Inside a round washing tub, a turning cage carries a plastic pod. An upright pipe beside the cage sprays it through five bought nozzles. The same design serves hot water (4 bar, 60 °C, 2.5 L/min) and hot air (6 bar, 70 °C).

Heights are from the pipe's foot:
- The foot is welded into a socket 21.5 across and 3 deep, over a 12 mm passage. The pipe passes the tub's floor at 67 in a hole of 21.3.
- The lid closes at 650.
- The pipe's axis is 320 from the cage's axis. The cage stays within a radius of 290; the tub's wall is at 350.
- Jets point at the cage's axis: level at 185, 295, 405 and 510, and 20° downwards at 615.
- The nozzles have M6 taper threads and need about 4.5 of engaged length. They stand 9.5 out of the pipe.
- Ultrapure water must pick up no ions.
- 80 a year.

The nozzles' threads decide the wall. Ordinary 21.3 pipe with a 2 mm wall would hold less than half of the 4.5 mm thread. So I take 316L round bar, 22 across, ground to 21.3, sawn to 640 and gun-drilled 12 from the foot. That leaves a wall of 4.65.

The full bore stops 10 short of the top, so the end is closed without a welded cap or a crevice. The top stands 10 below the lid.

The 12 mm bore matches the passage below. Water at 2.5 L/min moves through it at only 0.4 m/s, so all five nozzles get nearly the same pressure.

The five threads lie in one plane through the axis, the highest tilted 20° down. Nozzle tips reach about 20 from the pipe's axis, which leaves about 10 to the cage. Electropolishing after welding smooths the outside. It hardly reaches into the bore, where the water runs, so that is degreased after drilling, and pickled, passivated and rinsed after welding.

CAD program (CadQuery, mm):

```python
"""Outer spray pipe."""

import math
import cadquery as cq


def row(count, pitch, middle=0):
    return [middle + pitch * (k - (count - 1) / 2) for k in range(count)]


SPRAY_D, SPRAY_BORE, SPRAY_CAP, SPRAY_FOOT_Z = 21.3, 12, 10, 400
NOZZLE_THREAD = 6
OUTER_TOP_Z = 1040
OUTER_JETS = [*[(z, 0) for z in row(3, 110, 695)], (910, 0), (1015, -20)]  # the pod's sides; its back and the outer face of its door, which lies above it; that door's edge and inner face


def turned(outline):
    """A body of revolution about z through (diameter, z)."""
    return (
        cq.Workplane("XZ")
        .polyline([(d / 2, z) for d, z in outline])
        .close()
        .revolve(360, (0, 0), (0, 1))
    )


def jet_way(rise):
    return (math.cos(math.radians(rise)), 0, math.sin(math.radians(rise)))


def spray_pipe(top, jets):
    length = top - SPRAY_FOOT_Z
    pipe = turned([(SPRAY_BORE, 0), (SPRAY_D, 0), (SPRAY_D, length), (0, length), (0, length - SPRAY_CAP + 0.3 * SPRAY_BORE), (SPRAY_BORE, length - SPRAY_CAP)])
    for z, rise in jets:
        jet = cq.Plane(origin=(0, 0, z - SPRAY_FOOT_Z), normal=jet_way(rise))
        pipe = pipe.cut(cq.Workplane(jet).circle(NOZZLE_THREAD / 2).extrude(SPRAY_D))
    return pipe


result = spray_pipe(OUTER_TOP_Z, OUTER_JETS)
```
